A link joins a welding robot's roll joint to its wrist, 446 mm further on. Positions (y, z) are from the roll axis, in mm.

- Roll joint: a steel spindle head, 84.97 across, with a 52 bore, eight M6 threads on a 65 circle, 22.5° either side of the y and z axes, and a 4 mm dowel at (0, 32.5). Its screws can only be reached from the wrist end.
- Wrist: a 77.97 pilot, 3 high; clearance holes for M6 at (32.5, ±32.5); M6 threads at (−63, ±18); a 3.03 hole at (18, 39) for a 3 mm pin that is pressed into this link.
- The wrist's end wall has four 12 mm holes, at (−34, ±31) and (−51, ±37), which this link must shut.
- A 35 mm tube and four 5 mm leads run through it, and a fitter must be able to get at the leads.
- Loads: 612 N·m bending, 180 N·m twisting, reversing.
- Spatter and dust. Every kilogram loads the shoulder.
- 1,200 a year.

A light, stiff tube with a different flange at each end is a natural hollow casting. It is sand-cast in A356, aged to T6 and milled at the joints. The core is held at both ends and in two side windows, 144 × 32 mm, which later give access to the leads and have tapped seats for lids.

The section is an octagon 92 mm across with 6 mm walls, milled to 5 mm under the lids. At 612 N·m, with a window in one side, it sees about 20 MPa. The 180 N·m of twist warps the section where the window opens it, and adds about 15 MPa at the window's corners. Together that is 35 MPa, or roughly 50 in the corners' roundings, against some 60 that sand-cast A356-T6 endures in reversal. The wall is strong enough, but the corners leave little to spare, so their 12 mm radius must not shrink.

The mouth at the wrist is bored to 78 mm. It centres the pilot, and it lets a straight driver reach the eight root screws, whose 12 mm washers span 77 mm. They bear on a faced 12 mm wall.

On one side a 12 mm thick ear reaches out to 74 mm from the axis. It covers the four holes in the wrist's wall and takes the two screws that go into the wrist.

The part in CadQuery (millimetres):

```python
"""Forearm. X runs along the roll axis toward the wrist: the spindle head's face is at x = 214, the wrist's at x = 660."""

import math
import cadquery as cq

DRAFT = 1.5
STOCK = 3
LEAD = 0.5
SLIP = 0.03
CLEAR = {6: 6.6}  # ISO 273
J4_BORE = 52
J4_PCD = 65
J4_HEAD = 85
FOREARM_ROOT, FOREARM_END, FOREARM_HALF, FOREARM_FLAT, FOREARM_WALL, FOREARM_MOUTH = 214, 660, 46, 28, 6, 78
LID_LENGTH = 208
LID_MIDDLES = (326, 536)
FOREARM_BOLTS = 65
SEAM_X, SEAM_D = sum(LID_MIDDLES) / 2, 5
LID_Y = 1 - FOREARM_HALF
LID_HOLES = [(x * (LID_LENGTH / 2 - 18), z * 20) for x in (-1, 1) for z in (-1, 1)]
EAR_Y, EAR_T = -74, 12
EAR_X = FOREARM_END - EAR_T
EAR_BOLTS = [(-63, z) for z in (-18, 18)]
ROOT_T, MOUTH_T = 12, 24
ROOT_FACE = FOREARM_ROOT - 3


def disc(d, start, end):
    """A cylinder on the roll axis."""
    return cq.Workplane("YZ", origin=(start, 0, 0)).circle(d / 2).extrude(end - start)


def blind_hole(d, depth, drill, drilled):
    """A tapped or reamed hole with its drill point, going in along -x from the origin."""
    point = drill / 2 / math.tan(math.radians(59))
    profile = [
        (1, 0), (1, d / 2), (-depth, d / 2), (-depth, drill / 2), (-drilled, drill / 2), (-drilled - point, 0)
    ]
    return cq.Workplane("XY").polyline(profile).close().revolve(360, (0, 0, 0), (1, 0, 0))


# skin
h, f = FOREARM_HALF, FOREARM_FLAT
section = [
    (f, -h), (h, -f), (h + 1, 0), (h, f), (f, h), (-f, h), (-h - 1, f - 1), (-h - 2, 0), (-h - 1, 1 - f), (-f, -h)
]
skin = (
    cq.Workplane("YZ", origin=(ROOT_FACE, 0, 0))
    .polyline(section).close()
    .extrude(FOREARM_END - ROOT_FACE)
    .edges("|X")
    .edges(cq.selectors.BoxSelector((ROOT_FACE, -h - 0.5, -h - 5), (FOREARM_END, h + 0.5, h + 5)))
    .fillet(6)
)

# ear, its back drafted to each side of the parting at z = 0
back = EAR_X - STOCK
lean = 60 * math.tan(math.radians(DRAFT))
ear_draft = (
    cq.Workplane("XZ")
    .polyline([(back, 0), (back + lean, -60), (FOREARM_END + 20, -60), (FOREARM_END + 20, 60), (back + lean, 60)])
    .close()
    .extrude(90)
)
ear = (
    cq.Workplane("YZ", origin=(EAR_X - 10, 0, 0))
    .polyline([(-20, -h), (-20, h), (EAR_Y + 1.2, h), (EAR_Y, 0), (EAR_Y + 1.2, -h)]).close()
    .extrude(FOREARM_END - EAR_X + 10)
    .edges("|X")
    .edges(cq.selectors.BoxSelector((EAR_X - 20, EAR_Y + 0.6, -h - 5), (FOREARM_END + 5, EAR_Y + 5, h + 5)))
    .fillet(22)
    .intersect(ear_draft)
)
body = skin.union(ear)

for s in (-1, 1):  # the gap between the lids runs on over the bevels and the sides
    bevel = cq.Plane((SEAM_X, -(h + f) / 2 - 1, s * ((h + f) / 2 + 1)), (1, 0, 0), (0, 1, s))
    body = body.cut(cq.Workplane(bevel).circle(SEAM_D / 2).extrude(20, both=True))
    side = cq.Workplane("XZ", origin=(SEAM_X, 0, s * (h + 1.4)))
    body = body.cut(side.circle(SEAM_D / 2).extrude(h, both=True))

# lid face and back of the ear
body = body.cut(
    cq.Workplane("XY")
    .box(EAR_X - FOREARM_ROOT + 10, 40, 120, centered=False)
    .translate((FOREARM_ROOT - 10, LID_Y - 40, -60))
)

# room
half = FOREARM_HALF - FOREARM_WALL
flat = FOREARM_FLAT - FOREARM_WALL * (math.sqrt(2) - 1)
room = (
    cq.Workplane("YZ", origin=(FOREARM_ROOT + ROOT_T + 2, 0, 0))
    .polyline([
        (flat, -half), (half, -flat), (half, flat), (flat, half),
        (-flat, half), (-half, flat), (-half, -flat), (-flat, -half),
    ])
    .close()
    .extrude(FOREARM_END - MOUTH_T - (FOREARM_ROOT + ROOT_T + 2))
    .edges("|X").fillet(4)
    .faces(">X").edges().fillet(3)
)
windows = (
    cq.Workplane("XZ", origin=(0, -30, 0))
    .pushPoints([(middle, 0) for middle in LID_MIDDLES])
    .rect(144, 32)
    .extrude(FOREARM_HALF + 6 - 30)
    .edges("|Y").fillet(12)
)
body = body.cut(room).cut(windows)

# spindle seat and wrist seat, with their lead-ins
body = body.cut(disc(J4_HEAD, ROOT_FACE, FOREARM_ROOT))
body = body.faces("<X").edges(cq.selectors.RadiusNthSelector(-1)).chamfer(LEAD)
body = body.cut(disc(FOREARM_MOUTH, FOREARM_END - MOUTH_T - 1, FOREARM_END))  # a straight driver passes it to the root bolts
body = body.faces(">X").edges(cq.selectors.RadiusNthSelector(-1)).chamfer(LEAD)

# liner way and root bolt seat
body = body.cut(disc(J4_BORE + 1, FOREARM_ROOT, FOREARM_ROOT + ROOT_T + 3))
body = body.cut(disc(FOREARM_MOUTH, FOREARM_ROOT + ROOT_T, FOREARM_ROOT + ROOT_T + 6))

# lid screws
body = body.cut(
    cq.Workplane("XZ", origin=(0, LID_Y + 8, 0))
    .pushPoints([(middle + x, z) for middle in LID_MIDDLES for x, z in LID_HOLES])
    .circle(4 / 2)
    .extrude(9)
)

# J4 zero mark
body = body.cut(
    cq.Workplane("YZ", origin=(FOREARM_ROOT - 4, 0, 0))
    .polyline([(LID_Y + 0.4, 0), (LID_Y - 0.4, 0.8), (LID_Y - 0.4, -0.8)]).close()
    .extrude(11)
)

# root bolts
body = body.cut(
    cq.Workplane("YZ", origin=(FOREARM_ROOT - 1, 0, 0))
    .polarArray(J4_PCD / 2, 22.5, 360, 8)
    .circle(CLEAR[6] / 2)
    .extrude(ROOT_T + 2)
)

# ear bolts
body = body.cut(
    cq.Workplane("YZ", origin=(EAR_X - 1, 0, 0))
    .pushPoints(EAR_BOLTS)
    .circle(CLEAR[6] / 2)
    .extrude(EAR_T + 2)
)

# root pin: dowels are pressed into one piece and slide into the other
root_pin = blind_hole(4 + SLIP, 7, 3.8, 8.5).rotate((0, 0, 0), (0, 0, 1), 180)
body = body.cut(root_pin.translate((FOREARM_ROOT, 0, J4_PCD / 2)))

# wrist bolts
for z in (-1, 1):
    wrist_bolt = blind_hole(6, 15, 5, 18)
    body = body.cut(wrist_bolt.translate((FOREARM_END, FOREARM_BOLTS / 2, z * FOREARM_BOLTS / 2)))

# wrist pin
body = body.cut(blind_hole(3, 6, 2.8, 7.5).translate((FOREARM_END, 18, 39)))

result = body
```
